Fingers pull on this cover when a locking clamp is squeezed shut. The origin is the handle's front pivot, x rearward, y toward the palm.

- Handle: a steel channel 12.5 mm wide, open toward +y, with 5 mm outer corner radii. Its outer back follows (54, 0.8), (106, -16.5), (156, -25), rounded at the first two points to 110 and 300 mm, and it ends at x = 145. The free edges of its walls follow (70, 7.5), (96, -1.2), (110, -12.6), (145, -20.8), rounded at the first three points to 40, 20 and 25 mm.
- A 3 mm cross pin at (80, 0.5) stands 0.75 mm out of each wall.
- A release lever, 8 mm wide as far as its broader tail, works in the channel's open side. When pressed, its tail must come to rest on the cover, with its underside running from (124, -12.9) to (143, -18.5).
- The cover is pushed on from the rear, after the mechanism is assembled, and must stay on without glue.
- No wider than 25 mm.
- Oil, gloves, dust; 20,000 a year.

The handle already has the curve that the fingers want, so the cover follows it as an even skin of 2 mm. TPE, injection moulded, stretches over the steel; I make it 0.2 mm tight a side.

Two things hold it on. The handle's end sits in a closed pocket behind x = 122, and the pin's ends snap into small recesses in the side walls. Ahead of the pocket the top is open, 8.5 mm wide, for the lever. Over the pocket the closed top gives the lever's tail a soft stop.

The front edge slants across the handle and carries a bead 0.6 mm high, which stiffens the open end. Even there the cover is only 17.7 mm wide. The outside comes from two mould halves. The inside comes from a long core drawn out to the front, and the soft wall gives way as the pin recesses pass over it.

CAD program (FreeCAD, mm):

```python
"""Moving grip."""

import math

import FreeCAD as App
import Part
from FreeCAD import Vector

SHEET, FOLD_R, CHANNEL = 2, 3, 8.5  # the handle's sheet, inner fold radius and inside width
WIDTH = CHANNEL + 2 * SHEET
MOVING_BACK = [(-8, -26, 0), (12, -6, 8), (54, 0.8, 110), (106, -16.5, 300), (156, -25, 0)]
FORK_X = 11.5  # where the handle's floor begins
MOVING_SIDE = [(-8.5, 4.2, 6.6), (26, 17.7, 45), (70, 7.5, 40), (96, -1.2, 20), (110, -12.6, 25), (145, -20.8, 0), (143.5, -30, 0),
               (FORK_X, -12, 0), (FORK_X, -2.4, 2.5), (-4.5, -9, 6.6)]
LEVER_PIVOT = (80, 0.5)
PIN_D = 3
PIN_L = 14
SLEEVE_T = 2
BEAD_H = 0.6
SLEEVE_SIDE = [(61, -11, 0), (73.5, 8.8, 0), (96.5, 2, 25), (110, -10.8, 28), (149, -19.8, 3.5), (147, -32, 0)]
BEAD_SIDE = [(60, -11, 0), (72.8, 9.4, 0), (75.3, 8.7, 0), (63, -11, 0)]
SLEEVE_FIT, POCKET_X = 0.2, 122  # this tight a side; the handle's end sits in a closed pocket


def outline(corners, closed=True):
    """A line through corners (x, y, radius)."""
    edges = []
    first = last = None
    for i, (x, y, r) in enumerate(corners):
        corner = start = end = Vector(x, y, 0)
        if r:
            before = (Vector(*corners[i - 1][:2]) - corner).normalize()
            after = (Vector(*corners[(i + 1) % len(corners)][:2]) - corner).normalize()
            half = before.getAngle(after) / 2
            start = corner + before * (r / math.tan(half))
            middle = corner + (before + after).normalize() * (r / math.sin(half) - r)
            end = corner + after * (r / math.tan(half))
        if i:
            edges.append(Part.LineSegment(last, start).toShape())
        else:
            first = start
        if r:
            edges.append(Part.Arc(start, middle, end).toShape())
        last = end
    if closed:
        edges.append(Part.LineSegment(last, first).toShape())
    return Part.Wire(edges)


def side_form(corners):
    """The side outline as a solid, WIDTH to each side of the middle plane."""
    face = Part.Face(outline(corners)).translated(Vector(0, 0, -WIDTH))
    return face.extrude(Vector(0, 0, 2 * WIDTH))


def channel(back, width, r, deep, inset):
    """The solid form of a pressed channel, to the left of its back line. Inset by the sheet, it is the hollow."""
    start = Vector(*back[0][:2])
    along = (Vector(*back[1][:2]) - start).normalize()
    up = Vector(0, 0, 1)
    half = width / 2 - inset
    section = outline([(inset, -half, r - inset), (inset, half, r - inset), (deep, half, 0), (deep, -half, 0)])
    section.Placement = App.Placement(start, App.Rotation(up.cross(along), up, along, "ZXY"))
    return outline(back, closed=False).makePipeShell([section], True, False)


def moving_form(inset=0):
    return channel(MOVING_BACK, WIDTH, FOLD_R + SHEET, 60, inset)


def moving_grip_outside():
    bead = moving_form(-SLEEVE_T - BEAD_H).common(side_form(BEAD_SIDE))
    sleeve = moving_form(-SLEEVE_T).common(side_form(SLEEVE_SIDE)).removeSplitter()
    top = max(sleeve.Faces, key=lambda face: face.CenterOfMass.y)
    long_edges = [edge for edge in top.Edges if abs(edge.CenterOfMass.z) > WIDTH / 2]
    return sleeve.makeFillet(SLEEVE_T, long_edges).fuse(bead)


def moving_grip_core():
    """The room for the handle and the pin's ends, and the lever's window."""
    window = Part.makeBox(POCKET_X, 45, CHANNEL, Vector(0, -25, -CHANNEL / 2))
    pin = Part.makeCylinder(PIN_D / 2 + SLEEVE_FIT, PIN_L, Vector(*LEVER_PIVOT, -PIN_L / 2))
    return side_form(MOVING_SIDE).fuse(window).common(moving_form(SLEEVE_FIT)).fuse(pin)


result = moving_grip_outside().cut(moving_grip_core()).removeSplitter()
Part.show(result)
```
